We need a guard tube for the four wires that pass through a robot's shoulder and elbow joints. Two wires are up to 2.6 mm thick and two are 1.1.

Measure from its front end. A hub grips the tube from 0 to 15 mm in a 14.97 mm bore. A 15 mm lip seal runs on it from 41 to 44. A 15 mm ball bearing sits from 126 to 130, and an encoder hub with a 15.02 mm bore from 130 to 140. The tube ends at 143. A plastic bush with a 13.27 mm shank is pressed into each mouth, up to 7.5 mm deep.

The motor shaft turns round the tube at up to 3,000 rpm, with a 19 mm bore. The seal keeps gear grease out. Yearly need: 300.

Nearly everything outside is set by what runs on the tube, so the choice lies in stock, bore and surface. Drawn 304 tube with a 13 mm bore, a little over 15 mm outside for grinding and sawn to 143, is close to finished and stays free of rust under the seal.

The outside is ground over its whole length. The seal lip meets it at π x 0.015 x 50 = 2.4 m/s and would wear on a drawn surface, and the bearing needs a true seat. At 15 mm it leaves 2 mm of air to the spinning shaft.

Grinding alone does not make 304 hard enough for the lip. The drawn tube has about 200 HV and a shaft seal wants 45 HRC, or about 450 HV, so on bare steel the lip would wear a groove and let grease into the shaft. The outside is therefore hard-chromed, which gives it about 900 HV: it is ground to 14.94 mm, plated to a little over 15, and ground again to 15, which leaves 0.03 mm of chrome. Both mouths are plugged in the bath, so that no chrome narrows the bushes' seats.

The 13 mm bore leaves the wires all the room that a 1 mm wall allows. A drawn bore is too uneven for a press fit of 0.07, so both ends are bored to 13.2 over 8 mm, a little deeper than the bush goes. Both ends are alike, so the tube cannot go in the wrong way round. Small chamfers lead it into the hub. They are too small for the seal: 0.3 mm leaves a 14.4 mm edge, and a 15 mm lip wants a lead-in from about 13. So a smooth plug that tapers from 13 to 14.9 mm is put in the rear mouth to carry the lip over the edge, and that end's bush is pressed in afterwards.

CAD program (CadQuery, mm):

```python
"""Large wire tube. Its front end lies at Z = -78.5, and Z runs toward its rear end."""

import cadquery as cq

SHOULDER_OFFSET = 140.5
RECESS = 4  # keyhole coupling
NOSE_L = 2.5
STANDOFF_H = 12
SPACER_H = 6
ENCODER_T = 1
BOARD_T = 2

side = 66
bush_seat = 13.2
tube = 15
deck = 40

mount = side - RECESS
face = mount - SHOULDER_OFFSET
encoder_z = deck + STANDOFF_H
board_z = encoder_z + ENCODER_T + SPACER_H
tube_end = board_z + BOARD_T + 1 + NOSE_L
bush_l = tube / 2

seat_chamfer, rim_chamfer = 0.2, 0.3


def both_ends(end, length):
    """Half section of a tube whose two ends are alike."""
    return [*end, *((r, length - z) for r, z in reversed(end))]


def tube_section():
    """The wire tube is ground to h6 for its lip seal and its rear bearing, and bored at both ends for its bushes"""
    end = [
        (tube / 2 - 1, bush_l + 1),
        (bush_seat / 2, bush_l + 0.5),
        (bush_seat / 2, seat_chamfer),
        (bush_seat / 2 + seat_chamfer, 0),
        (tube / 2 - rim_chamfer, 0),
        (tube / 2, rim_chamfer),
    ]
    return both_ends(end, tube_end - face)


# the outside includes 0.03 of ground hard chrome
result = (
    cq.Workplane("XZ", origin=(0, 0, face))
    .polyline(tube_section())
    .close()
    .revolve(360, (0, 0, 0), (0, 1, 0))
)
```
